A servo motor stands shaft down on a robot's elbow reducer, and this part lies between the two. Datum: the motor's face, z = 0; the reducer's face is at z = 16.

- 300 a year; indoors.
- Motor: flange 60 mm square and 6 thick; pilot 50 mm, 3 high; four M4 on a 70 mm circle, at 45° to the x axis.
- Reducer: pilot 48 mm, 2 long; flange 79 mm across and 8 thick, with twelve clearance holes for M3 on a 71 mm circle, the first on the x axis. The arm below has M3 threads, 7.5 deep.
- The screws go in before the motor, whose face then partly covers eight of them.
- The lower end stands in an 82 mm pocket.
- Grease must stay inside at both faces.
- Peak output torque: 44 N m.

The two screw circles nearly coincide, at 70 and 71 mm, so screw heads left standing would foul the motor. I sink the twelve M3 heads 5 mm into the motor's side, 2 mm below its face. M3 x 25 screws then clamp adapter and reducer to the arm with 6 mm of thread. The M4 threads fall midway between two of them, with 4 mm of metal left to each counterbore.

It is turned from 6061 to 80 mm, which clears the pocket by 1 mm all round. The bore is 50 mm for the first 4 mm and 48 mm from there on, so both pilots are centred on one axis.

Both faces have the same groove, 54 mm inside and 1.2 deep, for a 1.5 mm O-ring. It lies between the pilots and the counterbores, so the seal is not broken by a screw hole.

The model, in CadQuery:

```python
"""Elbow adapter."""

import math
import cadquery as cq

PITCH = {4: 0.7}
TAP_DRILL = {4: 3.3}
CLEAR = {3: 3.4}
COUNTERBORE = {3: 6}
LEAD, PILOT_LEAD = 0.5, 0.3  # lead-in chamfer, and that of a short pilot
FRAME_60 = dict(pilot=50, pcd=70)
SIZE_17 = dict(pilot=48, pcd=71, ring=54)
GEAR_SCREWS = 12
ADAPTER_T, J2_ADAPTER_D, J2_ADAPTER_SINK = 16, 80, 5
GROOVE_DEPTH = 1.2
GROOVE_W = 2.1
MOTOR_RING = 54


def slope(angle):
    return math.tan(math.radians(angle))


def turned(profile):
    """Revolves (radius, z) points about z."""
    return cq.Workplane("XZ").polyline(profile).close().revolve(360, (0, 0, 0), (0, 1, 0))


def run_out(size):
    """How much deeper than its thread a blind hole is drilled."""
    return min(3 * PITCH[size], 4)


def tapped(size, depth):
    """The cutter of a tapped blind hole, upwards from z = 0."""
    core, floor = TAP_DRILL[size] / 2, depth + run_out(size)
    return turned([(0, 0), (size / 2, 0), (size / 2, depth), (core, depth), (core, floor), (0, floor + core * slope(20))])


def adapter_bore(unit):
    """From the motor's face (z = 0) to the reducer's; each pilot bears on its whole length."""
    motor, gear = FRAME_60["pilot"] / 2, unit["pilot"] / 2
    return [
        (motor + PILOT_LEAD, 0),
        (motor, PILOT_LEAD),
        (motor, 4),
        (gear, 4),
        (gear, ADAPTER_T - PILOT_LEAD),
        (gear + PILOT_LEAD, ADAPTER_T),
    ]


def seal_groove(bore, z):
    """An O-ring's groove, clear of the pilots."""
    return cq.Workplane("XY", origin=(0, 0, z)).circle(bore / 2 + GROOVE_W).circle(bore / 2).extrude(GROOVE_DEPTH)


def elbow_adapter_rim():
    r = J2_ADAPTER_D / 2
    return [(r - LEAD, 0), (r, LEAD), (r, ADAPTER_T - LEAD), (r - LEAD, ADAPTER_T)]


motor_screws = (
    cq.Workplane("XY")
    .polarArray(FRAME_60["pcd"] / 2, 45, 360, 4)
    .eachpoint(lambda loc: tapped(4, 7.5).val().moved(loc))
)

adapter = (
    turned(elbow_adapter_rim() + adapter_bore(SIZE_17)[::-1])
    .cut(seal_groove(MOTOR_RING, 0))
    .cut(seal_groove(SIZE_17["ring"], ADAPTER_T - GROOVE_DEPTH))
    .faces("<Z")
    .workplane(origin=(0, 0, 0))
    .polarArray(SIZE_17["pcd"] / 2, 0, 360, GEAR_SCREWS)
    .cboreHole(CLEAR[3], COUNTERBORE[3], J2_ADAPTER_SINK)
    .cut(motor_screws)
)

result = adapter
```
